This part carries a tilt cylinder's force from its piston to the bucket eye: 107 kN of push, with the pins 1,045 mm apart, and 84 kN of pull. Distances are from its inner tip, which strikes the closed end. A 1-12 UNF nut sits at 7 to 32 mm and an iron piston at 32 to 82 mm, with a 26 mm bore for 7 mm beside the nut, then 27.05 mm. An O-ring inside the piston, at 67 to 70 mm, must seal on this part. A steel cup's 8 mm floor, bored 27.05 mm, follows to 90 mm. The nut is tightened to 145 kN at most. The head's bore is 38.2 mm, and its wiper reaches 587 mm when closed. The steel eye, 75 mm in diameter, has a 6 mm locating hole whose floor is at 607.5 mm. Mud and rain reach the outer end. We build 500 a year.

I buy C45 cylinder bar, 38.1 mm h8, drawn to 690 MPa yield, chromed and polished, and turn only its ends. As a bare strut over 1,045 mm it would buckle at 196 kN, against 107.

The inner end steps down at 90 mm to a shoulder for the cup, then to a 27 mm land, where the O-ring seals. The 25.4 mm thread is smaller, so the ring passes over it uncut. Full preload puts 145 kN on 428 mm², or 340 MPa.

The outer end is pointed down to a 5.9 mm pip that centres it in the eye. The weld then fills 1,083 mm² and sees 78 MPa on the pull. C45 hardens and can crack beside a weld laid cold, so this end must be preheated to about 200 °C and left to cool slowly. Chrome is turned off at the weld's toe. That toe is only 3.5 mm from the wiper, so I avoid bar with a hardened case, and accept that this one dents more easily.

CAD program (CadQuery, mm):

```python
"""Rod. x = 0 is the shoulder; the inner tip is at x = +90 and the eye lies toward -x.

PILOT_END, SHOULDER_X and EYE_X are places in the closed cylinder, where the inner tip is at -14.
"""

import cadquery as cq

ROD = 38.1
PLAY = 0.1
PILOT_END = -14
STUD = 25.4
STUD_L = 90
LAND = 27
LAND_L = 44
SHOULDER_X = PILOT_END - STUD_L
EYE_X = -656
EYE_D = 75
PIP, PIP_L, ROD_POINT = 6, 3, 14  # the rod is pointed down to a locating pip, so that the weld fills its section
EYE_SEAT = EYE_D / 2 - PIP_L
ROD_END = EYE_X + EYE_SEAT - SHOULDER_X
ROD_TOE = ROD_END + PIP_L + ROD_POINT
ROD_WELD_END = [(ROD_END, PIP - 1), (ROD_END + 0.5, PIP - PLAY), (ROD_END + PIP_L, PIP - PLAY),
                (ROD_TOE, ROD - 0.5), (ROD_TOE + 1.5, ROD)]  # the chrome is turned off at the weld's toe
ROD_STUD_END = [(-1.8, ROD), (0, ROD - 1), (0, LAND), (LAND_L, LAND), (LAND_L + 2.5, STUD), (STUD_L - 1.5, STUD), (STUD_L, STUD - 3)]


def section(outside):
    """Half section of a round piece; the outline runs toward +x."""
    inside = [(outside[0][0], 0), (outside[-1][0], 0)]
    return cq.Workplane("XY").polyline([(x, d / 2) for x, d in inside + outside[::-1]]).close()


rod = section(ROD_WELD_END + ROD_STUD_END).revolve(360, (0, 0, 0), (1, 0, 0))

result = rod
```
